Pupils push these wheels by hand onto the ends of a toy car's axles, which are plain Ø2 steel rods 85 mm long. The tyre's middle must come level with the end of the rod without measuring. The tyre is a foam ring of Ø63, 8 wide, with a Ø49.5 bore, and is held only by being stretched about 3 %. A wheel passes up to 12 N mm and carries a quarter of a 155 g car. Inboard, a pulley on the same axle begins 15.5 mm from the rod's end. The car is used indoors; 80,000 wheels a year.

A blind bore does the measuring: the wheel goes on until the rod meets the bottom, which lies in the middle plane of the rim. The outer face stays closed.

The rim is Ø51, which stretches the foam by 1.5, and 8.6 wide, so that it supports the tyre's full width. Nine spokes, 2.6 thick and 2.2 wide at the rim, join it to a solid centre of Ø20 with four small holes.

The hub is Ø6 and stands 5.5 inboard of the web, well short of the pulley. Only the last 3.5 of the bore is tight, at Ø1.92, so the push stays near 100 N. The Ø2.05 guide before it stops the wheel from going on crooked. PP takes the 4 % stretch at the bore, where a brittle plastic would crack. The wheel is injection moulded and parts in the middle of the rim.

The part in CadQuery (millimetres):

```python
"""Wheel. The web lies about z = 0; the hub points to -z, toward the car."""

import math
import cadquery as cq

DRAFT = 1
ROOT_R = 0.5  # inside corners of the mouldings
PRESS_BORE, GUIDE_BORE = 1.92, 2.05  # a long hub is tight over its grip, and the rest of its bore keeps it square
WHEEL_GRIP = 3.5
LEAD_IN = 0.3
AXLE_L = 85
TRACK = 85
RIM_D, RIM_W, RIM_WALL = 51, 8.6, 1.8
SPOKES, SPOKE_TIP_W, SPOKE_ROOT_R, WEB_T, WEB_D = 9, 2.2, 2.8, 2.6, 20
WEB_HOLES, WEB_HOLE_D, WEB_HOLE_CIRCLE = 4, 2, 14.5
WHEEL_HUB_D, WHEEL_HUB_L = 6, 5.5


def slope(degrees):
    return math.tan(math.radians(degrees))


def tangent(start, centre, radius):
    """Where a line from start touches the circle, on the side anticlockwise from start."""
    away = cq.Vector(*start) - cq.Vector(*centre)
    angle = math.atan2(away.y, away.x) + math.acos(radius / away.Length)
    return centre[0] + radius * math.cos(angle), centre[1] + radius * math.sin(angle)


def press_bore(start, end, grip=None, blind=False):
    """Bore for a 2 mm shaft, with a lead-in at each open end. With a grip, only that length next to its end is tight."""
    tight, guide, mouth = PRESS_BORE / 2, GUIDE_BORE / 2, (GUIDE_BORE + LEAD_IN) / 2
    lead_in = math.copysign(LEAD_IN, end - start)
    last = end if blind else end - lead_in
    first = last - math.copysign(grip, lead_in) if grip else start + lead_in
    near_end = [(mouth, start), (guide, start + lead_in), (guide, first - lead_in)] if grip else [(mouth, start)]
    far_end = [] if blind else [(mouth, end)]
    profile = [(0, start), *near_end, (tight, first), (tight, last), *far_end, (0, end)]
    return cq.Workplane("XZ").polyline(profile).close().revolve(360, (0, 0, 0), (0, 1, 0))


outer, inner, lean = RIM_D / 2, RIM_D / 2 - RIM_WALL, RIM_W / 2 * slope(DRAFT)
reach = math.pi / SPOKES - math.asin(SPOKE_TIP_W / 2 / inner)
corner = (inner * math.cos(reach), inner * math.sin(reach))
nose = tangent(corner, (WEB_D / 2 + SPOKE_ROOT_R, 0), SPOKE_ROOT_R)
window = (
    cq.Workplane("XY", origin=(0, 0, -WEB_T / 2))
    .moveTo(nose[0], -nose[1])
    .threePointArc((WEB_D / 2, 0), nose)
    .lineTo(*corner)
    .threePointArc((inner, 0), (corner[0], -corner[1]))
    .close()
    .extrude(WEB_T)
    .edges("|Z").edges(">X").fillet(ROOT_R)
)
web_holes = (
    cq.Workplane("XY", origin=(0, 0, -WEB_T / 2))
    .polarArray(WEB_HOLE_CIRCLE / 2, 0, 360, WEB_HOLES)
    .circle(WEB_HOLE_D / 2)
    .extrude(WEB_T)
)

hub_end = -WEB_T / 2 - WHEEL_HUB_L
wheel = (
    cq.Workplane("XZ")
    .polyline([
        (0, hub_end), (WHEEL_HUB_D / 2 - WHEEL_HUB_L * slope(DRAFT), hub_end), (WHEEL_HUB_D / 2, -WEB_T / 2),
        (inner, -WEB_T / 2), (inner + lean, -RIM_W / 2), (outer - lean, -RIM_W / 2), (outer, 0),
        (outer - lean, RIM_W / 2), (inner + lean, RIM_W / 2), (inner, WEB_T / 2), (0, WEB_T / 2),
    ])
    .close()
    .revolve(360, (0, 0, 0), (0, 1, 0))
)
wheel = wheel.edges(cq.selectors.RadiusNthSelector(1)).fillet(ROOT_R)  # hub root
wheel = wheel.edges(cq.selectors.RadiusNthSelector(-2)).chamfer(0.2)  # both outer edges of the rim
for i in range(SPOKES):
    wheel = wheel.cut(window.rotate((0, 0, 0), (0, 0, 1), i * 360 / SPOKES))
wheel = wheel.cut(web_holes)
wheel = wheel.cut(press_bore(hub_end, (AXLE_L - TRACK) / 2, WHEEL_GRIP, blind=True))

result = wheel
```
